Riders set the code of a bicycle lock by turning four of these, each with ten readable positions, in gloves and in all weathers. Each has an axial space of 7.5 mm, measured here from its rear, and the lock may be no thicker than 30 mm. Inside lie a disc that cannot turn and a ring rim, both 20.5 mm across, which fill 2.5 to 5.9 mm. The ring must be driven by its ten bosses, 2.35 mm wide and 20.3 mm across, which stand from 5.9 to 7.5 mm at 18° from zero and every 36° on. When the code is changed, the disc and the ring draw back 2.3 mm together and the bosses must come free, while an 18.6 mm hub enters from the front. Two spring noses, at 90° on either side of the reading line and 4 mm from the rear, press outward to a radius of 10.95 mm with a tip radius of 1.5 mm, and draw back with the disc. The finger force is at most 10 N, and 400,000 are wanted a year.

The dial only carries finger force, so it can be plastic. ASA is chosen because it stands sunlight, and it is injection moulded, with radial slides for the outside.

At 27 mm across and 7.4 mm wide it leaves 0.1 mm to its neighbour. Ten hollow faces give the finger hold, and each carries its numeral, 0 to 9, 4 mm high and 0.25 to 0.3 mm deep. With the same single tick on 1 to 9, only zero could be read, and the rest would have to be counted from it. The numerals stand so that four dials read in a row, from the rear to the front. Their strokes have flanks at 40°, so each of five slides can form two hollows and still draw clear.

The bore is 20.9 mm at the rear. At the front it narrows to 18.85 mm, cut by ten notches 2.6 mm wide and 1.3 mm long. The bosses leave these after about 1.35 mm of their 2.3 mm stroke, and the hub can then pass.

Ten V grooves for the noses reach a radius of 11.45 mm. They lie under the ridges, where 2.05 mm of wall remains. Under the hollows only 0.45 mm would be left.

The part in CadQuery (millimetres):

```python
"""Dial."""

import cadquery as cq
from math import radians, tan

DIGITS = 10
STEP = 360 / DIGITS
DIAL_D, DIAL_W, DIAL_EDGE = 27, 7.4, 0.5
HOLLOW_D, HOLLOW_R = 23.8, 7  # across the hollow faces, and their curve
NUMERAL_H, NUMERAL_W, NUMERAL_DEEP, STROKE_W = 4, 2.6, 0.25, 0.6
DIAL_BORE, NOTCH_D, NOTCH_L, NOTCH_W = 20.9, 20.7, 1.3, 2.6
CLICK_APEX, CLICK_FLANK = 11.45, 38  # grooves for the click spring
PLAY = 0.25
RING_D = 18.6

outline = (
    cq.Sketch()
    .circle(DIAL_D / 2)
    .parray(HOLLOW_D / 2 + HOLLOW_R, 0, 360, DIGITS)
    .circle(HOLLOW_R, mode="s")
    .reset()
)
dial = cq.Workplane("XY").placeSketch(outline).extrude(DIAL_W).faces("|Z").edges().chamfer(DIAL_EDGE)

# Bore with a click groove under each ridge
groove = 2 * tan(radians(CLICK_FLANK))
bore = (
    cq.Sketch()
    .circle(DIAL_BORE / 2)
    .parray(CLICK_APEX, STEP / 2, 360, DIGITS)
    .polygon([(0, 0), (-groove, 2), (-groove, -2), (0, 0)])
    .reset()
    .clean()
)
dial = dial.cut(cq.Workplane("XY").placeSketch(bore).extrude(DIAL_W - NOTCH_L, taper=0.7))

# Ten notches for the gate ring's bosses
notches = (
    cq.Workplane("XY")
    .circle((RING_D + PLAY) / 2)
    .extrude(DIAL_W)
    .polarArray(DIAL_BORE / 4, STEP / 2, 360, DIGITS)
    .box(DIAL_BORE / 2, NOTCH_W, DIAL_W, centered=(True, True, False))
    .intersect(cq.Workplane("XY").circle(NOTCH_D / 2).extrude(DIAL_W))
)
dial = dial.cut(notches)

# A numeral in each hollow, of straight strokes laid along its curve; at zero its top is toward -y and its right toward +z
flare = 2 * NUMERAL_DEEP * tan(radians(40))
thin, wide, high = STROKE_W / 3, NUMERAL_W - STROKE_W, (NUMERAL_H - STROKE_W) / 2
strokes = {  # place up and to the right of the numeral's middle, then height and width at the floor
    "a": (high, 0, thin, wide),
    "b": (high / 2, wide / 2, high, thin),
    "c": (-high / 2, wide / 2, high, thin),
    "d": (-high, 0, thin, wide),
    "e": (-high / 2, -wide / 2, high, thin),
    "f": (high / 2, -wide / 2, high, thin),
    "g": (0, 0, thin, wide),
}
numerals = ["abcdef", "bc", "abdeg", "abcdg", "bcfg", "acdfg", "acdefg", "abc", "abcdefg", "abcdfg"]
hollow_x = HOLLOW_D / 2 + HOLLOW_R  # the middle of the hollow's curve
for digit, letters in enumerate(numerals):
    for rise, aside, tall, broad in (strokes[letter] for letter in letters):
        stroke = (
            cq.Workplane("YZ", origin=(HOLLOW_D / 2 - NUMERAL_DEEP, 0, DIAL_W / 2 + aside))
            .rect(tall, broad)
            .workplane(offset=2 * NUMERAL_DEEP)
            .rect(tall + 2 * flare, broad + 2 * flare)
            .loft(ruled=True)
            .rotate((hollow_x, 0, 0), (hollow_x, 0, 1), rise / radians(HOLLOW_R))  # arc length to degrees
            .rotate((0, 0, 0), (0, 0, 1), STEP * digit)
        )
        dial = dial.cut(stroke)

result = dial
```
